Where a round cord enters a watertight connector, a seal must close on jackets of 24.5 to 29 mm; for thinner cords, down to 15 mm, separate bushes will be nested in it. It sits in a cup 40 mm across at the floor and 40.3 mm at the open end. Cup floor and the loose steel washer behind it both have a 30.4 mm hole for the cord. A nut pushes the washer: the space between washer and floor is 10.5 mm as delivered and 7.5 mm with the nut fully home. The nut can also be backed off; the cup is 13.5 mm deep. Mud and oil are to be expected.

Rubber that is squeezed lengthwise swells onto cord and cup together, so a soft grade is wanted: chloroprene of 40 Shore A, which also stands oil and weather. It is compression moulded, with no flash on the sealing faces.

The outside is 40.6 mm, slightly tight in the cup, with a tapered leading edge. The free length is 12 mm, so the delivered space already squeezes it by 1.5 mm and it cannot rattle.

The bore is 28 mm. By volume, the first squeeze closes it to about 25 mm, and about 0.4 mm more brings it onto a 24.5 mm cord. A 29 mm cord stretches it slightly, and by volume the rubber round it then needs a length of about 13.3 mm, more than the delivered space. For cords over 25 mm the nut must therefore be backed off first, by 3 mm for the thickest, and tightened again once the cord is through; the wiring instructions have to say so.

Closing the same bore onto 15 mm would take a length of about 7.4 mm, beyond the nut's travel, which is why thin cords need the bushes. A 1 mm flare at the entry leads in the cord, or seats a bush.

The model, in OpenSCAD:

```openscad
// Grommet.

$fn = 96;

CUP_R = 20;
CUP_Z = -69;
WASHER_Z = -81;
WASHER_T = 1.5;
GROMMET_SQUEEZE = 1.5;
GROMMET_TIGHT = 0.3;
GROMMET_BORE = 28;
BUSH_FLARE = 1;
GROMMET_L = CUP_Z - WASHER_Z - WASHER_T + GROMMET_SQUEEZE;
eps = 0.01;

// A profile of (r, z) revolved about Z.
module turned(profile) {
    rotate_extrude() polygon(profile);
}

// A bore whose flared mouth leads the cord in, or seats the next bush.
module cord_way(d) {
    turned([
        [0, -eps],
        [d / 2 + BUSH_FLARE + eps, -eps],
        [d / 2, BUSH_FLARE],
        [d / 2, GROMMET_L + eps],
        [0, GROMMET_L + eps]
    ]);
}

// 40 Shore A, drawn free, longer than its room in the cup; the washer squeezes it
module grommet() {
    difference() {
        turned([
            [0, 0],
            [CUP_R + GROMMET_TIGHT, 0],
            [CUP_R + GROMMET_TIGHT, GROMMET_L - 1],
            [CUP_R - 1, GROMMET_L],
            [0, GROMMET_L]
        ]);
        cord_way(GROMMET_BORE);
    }
}

grommet();
```
